This body joins a robot's elbow to its rotating forearm tube. From the elbow axis (x forward, z up), the tube's axis runs along x at z = 280 mm. Its bearings are 210 × 28 mm at x = 100 to 128 and 180 × 24 mm at x = −274 to −250. Its lay shafts (52 mm bearings) lie 159 mm left, 43 below and 207 left, 25 above the tube's axis; the motor 185 left, 85 above. The elbow fork is 226 mm wide inside; each side needs a 50 mm shaft seat. At x = −500, z = 0 a 64 mm wide rod eye turns on a 60 mm pin, pushing or pulling with up to 78 kN at 20° to the line to the elbow. A cable bundle 42 mm wide rises through the elbow. The body also carries 20 kg of equipment and gear oil. 300 a year.

One casting keeps bearings, gears, elbow and rod pin in line. Ductile iron takes the shocks, and sand casting with cores suits 300 a year. It is cast on its side, parted on the arm's middle plane with 1.5° of draft (0.6° on the gear case's top), and has at least 4 mm of stock on machined faces. Square to the tube, the gear case's front and back and the barrel's front end would drag in the sand, so they lean by 1.5° too, which puts up to 8 mm more iron at the parting. Round bosses for the motor and on the barrel's right would trap sand behind them, so these bosses run on at full width, and with the same draft, to the barrel or neck.

A barrel of 260 mm holds the tube's bearings, 376 mm apart between middles. The gear case is part of its rear end, open to the back, so the gears go in from there.

Two elbow lugs end 108 mm from the middle, 5 mm inside the fork on each side. The 48 mm gap between them passes the cables. The bridge joining them ends 22 mm above the elbow axis, which keeps it off the cables when the arms fold. I estimate 107 MPa there at full rod force, still to be tested. The elbow shafts' M24 threads are 35 mm deep, as the shafts reach 32 mm in. They are drilled 41 mm, which leaves 5 mm of iron before the gap; with threads of 40 mm the drills would stop only 0.2 mm short of it, and on some castings break through beside the cables.

The tail's ears leave 72 mm for the rod's eye. A pad on top has four M10 threads for the equipment. The tube's bearing seats are bored in line.

CAD program (FreeCAD, mm):

```python
"""Arm housing."""

import math
import FreeCAD as App
import Part
from FreeCAD import Vector

CRANK = 500
TUBE_Z = 280
STOCK, DRAFT, LEAD = 4, 1.5, 1  # machining stock, pattern draft, lead-in chamfer
FIT = 0.015
PITCH = {3: 0.5, 6: 1, 8: 1.25, 10: 1.5, 12: 1.75, 16: 2, 20: 2.5, 24: 3}
CENTRE = [(0, 0)]


def polar(radius, angle, centre=(0, 0)):
    return centre[0] + radius * math.cos(math.radians(angle)), centre[1] + radius * math.sin(math.radians(angle))


def ring(diameter, count, first=0.0, centre=(0, 0)):
    return [polar(diameter / 2, first + 360 * k / count, centre) for k in range(count)]


# Gears: module, teeth
SMALL_PINION = (1.5, 17)
WHEEL = (1.5, 68)
FAST_PINION, LAY_WHEEL, SLOW_PINION, TUBE_GEAR = (2, 17), (2, 66), (2.5, 17), (2.5, 115)


def apart(a, b):
    return a[0] * (a[1] + b[1]) / 2


SMALL_MOTOR = {"pilot": 70, "circle": 115, "screw": 8, "shaft": 25}
SPIGOT = 4
FRONT_BEARING, REAR_BEARING, LAY_BEARING = (150, 210, 28), (130, 180, 24), (25, 52, 15)
FRONT_SEAL = (180, 215, 15)
CLEVIS_GAP, CLEVIS_OUT, CLEVIS_R, PIN_D = 36, 74, 72, 60
BARREL_R = 130
BARREL_END = 146
CASE_FRONT = -250
CASE_FLOOR = -274
CASE_SPLIT = -312
ROLL_MOTOR_X, NECK_Y, LUG_R, LUG_GAP, LUG_OUT, LUG_PILOT = -246, 95, 70, 24, 108, 50
BRIDGE_X, BRIDGE_Z = 40, 22  # back and underside of the bridge between the lugs: it clears the harness with the arms folded, and feeds the right lug in the mould
SLOW_ANGLE, FAST_ANGLE, ROLL_MOTOR_ANGLE, ROLL_MOTOR_TURN = -15, 55, 110, 10
SLOW_AT = polar(apart(TUBE_GEAR, SLOW_PINION), SLOW_ANGLE)
FAST_AT = polar(apart(LAY_WHEEL, FAST_PINION), FAST_ANGLE, SLOW_AT)
ROLL_MOTOR_AT = polar(apart(WHEEL, SMALL_PINION), ROLL_MOTOR_ANGLE, FAST_AT)
GEAR_CASE = [(0, 0, 187), (*SLOW_AT, 106), (*FAST_AT, 90), (185, 135, 50)]
GEAR_ROOM = [(0, 0, 153), (*SLOW_AT, 75), (*FAST_AT, 59), (*ROLL_MOTOR_AT, 34)]
CASE_SCREWS = [*(polar(170, angle) for angle in (90, 126, 162, 198, 234, 290)), polar(91, -80, SLOW_AT), polar(91, -35, SLOW_AT), polar(75, 10, FAST_AT), (205, 150), (95, 168)]
CASE_DOWELS, DOWEL = [polar(170, 180), polar(91, -57, SLOW_AT)], (8, 20)
NECK_SIDE = [(10, 30, 66), (92, 215, 30), (-252, 215, 30), (-255, 42, 32)]
TAIL_SIDE = [(-CRANK, -64), (-240, 12, 200), (-150, 14, 20), (-150, 82, 20), (-CRANK, 64)]
NECK_SLOT, TOP_PAD, PAD_Y, PAD_HOLES = [(-133, 96, 32), (-45, 108, 32)], (-202, 18, 360, 436), 50, [(-186, 424), (2, 424)]
PLATE_SCREWS, TIE_SCREWS = [(-180, 156), (-148, 156)], [(48, 140), (76, 140)]
FRONT_AT = 100
REAR_AT = -274


def rounded(corners):
    """The polygon through (u, v) or (u, v, radius)."""
    out = []
    for before, corner, after in zip([corners[-1], *corners], corners, [*corners[1:], corners[0]]):
        if len(corner) < 3:
            out.append((tuple(corner),))
            continue
        here = Vector(corner[0], corner[1], 0)
        a = (Vector(before[0], before[1], 0) - here).normalize()
        b = (Vector(after[0], after[1], 0) - here).normalize()
        half, r = math.acos(a.dot(b)) / 2, corner[2]
        points = (here + a * (r / math.tan(half)), here + (a + b).normalize() * (r / math.sin(half) - r), here + b * (r / math.tan(half)))
        out.append(tuple((p.x, p.y) for p in points))
    return out


def belt(circles, grow=0.0):
    """The line that runs anticlockwise round circles (u, v, radius)."""
    ways = []
    for (u, v, r), (u2, v2, r2) in zip(circles, [*circles[1:], circles[0]]):
        ways.append(math.degrees(math.atan2(v2 - v, u2 - u) + math.asin((r - r2) / math.hypot(u2 - u, v2 - v))))
    out = []
    for (u, v, r), come, go in zip(circles, [ways[-1], *ways], ways):
        sweep = (go - come) % 360
        out.append(tuple(polar(r + grow, come - 90 + sweep * k / 2, (u, v)) for k in range(3)))
    return out


def oblong(u0, u1, v0, v1, r):
    return belt([(u0 + r, v0 + r, r), (u1 - r, v0 + r, r), (u1 - r, v1 - r, r), (u0 + r, v1 - r, r)])


def inset(outline, distance):
    """An anticlockwise outline, moved inward."""
    out = []
    for before, corner, after in zip([outline[-1], *outline], outline, [*outline[1:], outline[0]]):
        inward = []
        for p, q in ((before[-1], corner[0]), (corner[-1], after[0])):
            length = math.dist(p, q)
            inward.append(Vector((p[1] - q[1]) / length, (q[0] - p[0]) / length, 0))
        middle = (inward[0] + inward[1]).normalize()
        if len(corner) == 3:
            moves = [inward[0], middle, inward[1]]
        else:
            moves = [middle * (1 / middle.dot(inward[0]))]
        out.append(tuple((u + m.x * distance, v + m.y * distance) for (u, v), m in zip(corner, moves)))
    return out


def point(axis, spot, level):
    return Vector(*{"x": (level, *spot), "y": (spot[0], level, spot[1]), "z": (*spot, level)}[axis])


def heading(way):
    return -1 if way[0] == "-" else 1


def outline_edges(outline, axis, level=0.0):
    edges = []
    for corner, after in zip(outline, [*outline[1:], outline[0]]):
        if len(corner) == 3:
            edges.append(Part.Arc(*(point(axis, p, level) for p in corner)).toShape())
        edges.append(Part.makeLine(point(axis, corner[-1], level), point(axis, after[0], level)))
    return edges


def new_edges(shape, *sources):
    """The edges of a shape that lie on no edge of the shapes it was made from."""
    old = Part.Compound([e for source in sources for e in source.Edges if not e.Degenerated])
    found = []
    for e in shape.Edges:
        if e.Degenerated:
            continue
        first, span = e.FirstParameter, e.LastParameter - e.FirstParameter
        if any(old.distToShape(Part.Vertex(e.valueAt(first + k * span)))[0] > 1e-4 for k in (0.3, 0.6)):
            found.append(e)
    return found


def slab(axis, outline, start, end, edge=0.0, draft=0.0):
    """The outline, from start to end along the axis; it narrows by the draft, and its far edge is rounded."""
    along = point(axis, (0, 0), 1)
    if draft and end < start:
        return slab(axis, outline, -start, -end, edge, draft).mirror(Vector(0, 0, 0), along)
    near = outline_edges(outline, axis, start)
    base = Part.Face(Part.Wire(near))
    if draft:
        far = outline_edges(inset(outline, (end - start) * math.tan(math.radians(draft))), axis, end)
        faces = [base, Part.Face(Part.Wire(far))]
        for a, b in zip(near, far):
            a0, a1 = a.valueAt(a.FirstParameter), a.valueAt(a.LastParameter)
            b0, b1 = b.valueAt(b.FirstParameter), b.valueAt(b.LastParameter)
            if isinstance(a.Curve, Part.Circle):
                sweep = math.degrees(a.LastParameter - a.FirstParameter)
                faces.append(Part.makeLine(a0, b0).revolve(a.Curve.Center, a.Curve.Axis, sweep))
            else:
                faces.append(Part.Face(Part.makePolygon([a0, a1, b1, b0, a0])))
        solid = Part.makeSolid(Part.makeShell(faces))
        if solid.Volume < 0:
            solid.reverse()
    else:
        solid = base.extrude(along * (end - start))
    if edge:
        solid = solid.makeFillet(edge, [e for e in solid.Edges if abs(e.CenterOfMass.dot(along) - end) < 0.01])
    return solid


def both_ways(outline, half, edge=0.0):
    """A drafted slab on each side of the parting y = 0."""
    return slab("y", outline, 0, half, edge, DRAFT).fuse(slab("y", outline, 0, -half, edge, DRAFT)).removeSplitter()


def leaned(solid, back, front, reach, edge=0.0):
    """Cuts a solid to ends across x that hold at y = reach and lean out by the draft to the parting y = 0; the front's edge is rounded."""
    lean, far = math.tan(math.radians(DRAFT)), 320
    peak, low = lean * reach, lean * (reach - far)
    room = [(front + peak, 0, 600), (front + low, far), (back - low, far), (back - peak, 0, 600), (back - low, -far), (front + low, -far)]
    limits = slab("z", rounded(room), 0, 500)
    block = solid.common(limits)
    if edge:
        block = block.makeFillet(edge, [e for e in new_edges(block, solid, limits) if e.CenterOfMass.x > front - 1])
    return block


def turned(profile, axis, at=(0, 0)):
    """The profile (radius, level) or (radius, level, corner), revolved about the axis through at."""
    face = Part.Face(Part.Wire(outline_edges(rounded(profile), "y")))
    solid = face.revolve(Vector(0, 0, 0), Vector(0, 0, 1), 360)
    turn = {"x": App.Rotation(Vector(0, 1, 0), 90), "y": App.Rotation(Vector(1, 0, 0), -90)}[axis]
    solid.Placement = App.Placement(point(axis, at, 0), turn * App.Rotation(Vector(0, 0, 1), 30))
    return solid


def boss(axis, at, d, start, end, edge=0.0, draft=0.0):
    r = d / 2 - abs(end - start) * math.tan(math.radians(draft))
    return turned([(0, start), (d / 2, start), (r, end, edge) if edge else (r, end), (0, end)], axis, at)


def cast_on(body, *solids, blend=0.0):
    """Adds solids to the body, with a foundry fillet where they meet it."""
    whole = body.fuse(solids).removeSplitter()
    if blend:
        whole = whole.makeFillet(blend, new_edges(whole, body, *solids))
    return whole


def cutters(profile, way, level, spots):
    """The profile (radius, height above the face), revolved at each spot."""
    side = heading(way)
    return [turned([(r, level + side * h) for r, h in profile], way[1], spot) for spot in spots]


def facing(way, level, d, spots=CENTRE, stock=STOCK):
    return cutters([(0, 0), (d / 2, 0), (d / 2, stock + 1), (0, stock + 1)], way, level, spots)


def rim(way, level, circles, stock=STOCK):
    return [slab(way[1], belt(circles, 3), level, level + heading(way) * (stock + 1))]


def seat(way, level, d, depth, spots=CENTRE):
    r = d / 2
    return cutters([(0, -depth), (r, -depth), (r, -LEAD), (r + LEAD, 0), (0, 0)], way, level, spots)


def drilled(way, level, size, depth, d, deep, spots):
    """A hole of the given size and depth, opened by a drill of diameter d and full depth deep."""
    tip = deep + d / 2 * math.tan(math.radians(20))
    return cutters([(0, -tip), (d / 2, -deep), (d / 2, -depth), (size / 2, -depth), (size / 2, 0), (0, 0)], way, level, spots)


def reamed(way, level, d, depth, spots=CENTRE):
    return drilled(way, level, d, depth, d - 0.3, depth + 1, spots)


def tapped(way, level, d, depth, spots=CENTRE):
    pitch = PITCH[d]
    return drilled(way, level, d, depth, round(d - pitch + 0.01, 1), depth + 2 * pitch, spots)


def raised(spots):
    """Places about the tube's axis, in the arm housing's coordinates."""
    return [(y, z + TUBE_Z, *rest) for y, z, *rest in spots]


def motor_seat(way, level, motor, at, through, turn=0):
    return [seat(way, level, motor["pilot"], SPIGOT + 1, [at]),  # motor pilot
            seat(way, level - heading(way) * (SPIGOT + 1), motor["shaft"] + 14, through - SPIGOT - 1, [at]),  # pinion way
            tapped(way, level, motor["screw"], max(1.5 * motor["screw"], 15), ring(motor["circle"], 4, 45 + turn, at))]  # motor screws


def lay_seats(way, level, spots):
    """The floor of each seat touches the outer ring only."""
    depth = LAY_BEARING[2]
    return [seat(way, level, LAY_BEARING[1] - FIT, depth, spots), seat(way, level - heading(way) * depth, 42, 3, spots)]


CLEVIS = (-CRANK, 0)


def clevis_room(side):
    """Room for the rod's eye, and for its shank at 20 degrees to the tail."""
    reach = (-CRANK + 300, side * (300 * math.tan(math.radians(20)) - 58))
    corners = [(-CRANK - 110, -side * 90), (-CRANK + 20, -side * 90), (-CRANK + 80, -side * 29, 20), reach, (reach[0], side * 110), (-CRANK - 110, side * 110)]
    return slab("y", rounded(corners), -CLEVIS_GAP, CLEVIS_GAP)


def clevis_cuts():
    return [facing("-y", -CLEVIS_OUT, 100, [CLEVIS]), facing("+y", CLEVIS_OUT, 100, [CLEVIS]),
            seat("-y", -CLEVIS_OUT, PIN_D, 2 * CLEVIS_OUT + 1, [CLEVIS])]  # rod pin


def clevis_ears():
    return [turned([(0, 0), (CLEVIS_R, 0), (CLEVIS_R - 2, side * (CLEVIS_OUT - 2), 10), (49, side * (CLEVIS_OUT - 2)), (47, side * (CLEVIS_OUT + STOCK)), (0, side * (CLEVIS_OUT + STOCK))], "y", CLEVIS) for side in (-1, 1)]


TUBE_AXIS = raised(CENTRE)[0]


def housing_body():
    barrel = [(0, -262), (158, -262), (158, CASE_FRONT - 2), (BARREL_R, -228, 20), (BARREL_R, 116, 8), (137, 124, 5), (137, BARREL_END + 3 * STOCK), (0, BARREL_END + 3 * STOCK)]
    motor_y, motor_z = raised([ROLL_MOTOR_AT])[0]
    motor_boss = belt([(motor_y, motor_z, 64), (0, motor_z, 64 + motor_y * math.sin(math.radians(DRAFT)))])  # it runs on to the barrel, so that no sand is trapped
    housing = both_ways(belt(NECK_SIDE), NECK_Y, 14)
    housing = cast_on(housing, both_ways(rounded(TAIL_SIDE), CLEVIS_OUT - 6, 10), blend=12)
    housing = cast_on(housing, *clevis_ears(), *(boss("y", (0, 0), 2 * LUG_R, 0, side * (LUG_OUT + STOCK), 12, DRAFT) for side in (-1, 1)))
    housing = cast_on(housing, leaned(turned(barrel, "x", TUBE_AXIS), -400, BARREL_END + STOCK, 137))
    housing = cast_on(housing, leaned(slab("x", belt(raised(GEAR_CASE)), CASE_SPLIT - 20, CASE_FRONT + 20), CASE_SPLIT - STOCK, CASE_FRONT, 297, 10), blend=6)
    housing = cast_on(housing, leaned(slab("x", motor_boss, CASE_FRONT - 10, ROLL_MOTOR_X + 20), -400, ROLL_MOTOR_X + STOCK, motor_y + 64))
    housing = cast_on(housing, both_ways(oblong(*TOP_PAD, 6), PAD_Y, 3), blend=6)
    # The bosses on the right are drafted outward from inside the barrel and neck
    housing = cast_on(housing, slab("y", oblong(-290, -185, TUBE_Z - 14, TUBE_Z + 34, 20), -100, -169, 12, DRAFT), slab("y", oblong(-290, -215, TUBE_Z - 109, TUBE_Z - 47, 28), -80, -158, 20, DRAFT))
    return cast_on(housing, *(boss("y", (x, TUBE_Z), 20, -120, -BARREL_R - 4, 3, 8) for x in (-20, 60)))


def housing_room():
    bore = [(0, -300), (REAR_BEARING[1] / 2 - STOCK, -300), (REAR_BEARING[1] / 2 - STOCK, REAR_AT + REAR_BEARING[2] - STOCK), (82, REAR_AT + REAR_BEARING[2] - STOCK), (82, -232), (118, -205, 15), (118, 60, 15), (97, 84),
            (97, FRONT_AT + STOCK), (FRONT_BEARING[1] / 2 - STOCK, FRONT_AT + STOCK), (FRONT_BEARING[1] / 2 - STOCK, 230), (0, 230)]
    return [
        turned(bore, "x", TUBE_AXIS),
        slab("x", belt(raised(GEAR_ROOM)), -380, CASE_FLOOR, 5),
        slab("y", belt([(58, 78, 14), (68, 130, 14), (-232, 140, 12), (-225, 50, 22), (-100, 18, 22)]), -NECK_Y + 18, NECK_Y - 18),
        slab("y", belt([(-365, 34, 14), (-215, 46, 18)]), -45, 45),
        *(boss("y", (0, 0), LUG_PILOT - 2 * STOCK, side * (LUG_OUT + 50), side * (LUG_OUT - 35), 3) for side in (-1, 1)),
        slab("y", belt(NECK_SLOT), -150, 150),
        slab("x", oblong(-50, 50, 72, 128, 18), 20, 170),
        slab("y", rounded([(-110, -110), (130, -110), (130, BRIDGE_Z), (BRIDGE_X, BRIDGE_Z, 12), (BRIDGE_X, 100), (-110, 100)]), -LUG_GAP, LUG_GAP),
        clevis_room(-1),
        boss("y", CLEVIS, PIN_D - 2 * STOCK, -120, 120),
    ]


def lug_cuts(way, side):
    return [facing(way, side * LUG_OUT, 2 * LUG_R), seat(way, side * LUG_OUT, LUG_PILOT, 34),
            tapped(way, side * (LUG_OUT - 34), 24, 35)]  # the drill's tip stays 5 short of the cable gap


HOUSING_CUTS = [
    facing("+x", BARREL_END, 280, [TUBE_AXIS], stock=8),  # barrel end, with the draft's iron
    seat("+x", BARREL_END, FRONT_SEAL[1], FRONT_SEAL[2], [TUBE_AXIS]),  # front seal
    seat("+x", BARREL_END - FRONT_SEAL[2], FRONT_BEARING[1] - FIT, BARREL_END - FRONT_SEAL[2] - FRONT_AT, [TUBE_AXIS]),  # front bearing
    facing("+x", ROLL_MOTOR_X, 140, raised([ROLL_MOTOR_AT]), stock=16),  # motor face: it clears the barrel's flare too
    *motor_seat("+x", ROLL_MOTOR_X, SMALL_MOTOR, raised([ROLL_MOTOR_AT])[0], 29, ROLL_MOTOR_TURN),
    rim("-x", CASE_SPLIT, raised(GEAR_CASE), 12),  # cover face, with the draft's iron
    seat("-x", CASE_FLOOR, REAR_BEARING[1] - FIT, REAR_BEARING[2], [TUBE_AXIS]),  # rear bearing
    *lay_seats("-x", CASE_FLOOR, raised([SLOW_AT, FAST_AT])),
    reamed("-x", CASE_SPLIT, DOWEL[0], 11, raised(CASE_DOWELS)),  # dowels
    tapped("-x", CASE_SPLIT, 8, 18, raised(CASE_SCREWS)),  # cover screws
    *lug_cuts("-y", -1), *lug_cuts("+y", 1), *clevis_cuts(),
    tapped("-y", -NECK_Y, 6, 12, PLATE_SCREWS + TIE_SCREWS),  # bracket screws
    tapped("-y", -PAD_Y, 10, 20, PAD_HOLES), tapped("+y", PAD_Y, 10, 20, PAD_HOLES),  # load pad
]
casting = housing_body().cut(housing_room()).removeSplitter()

piece = casting
for tools in HOUSING_CUTS:
    piece = piece.cut(tools)

result = piece.removeSplitter()
Part.show(result)
```
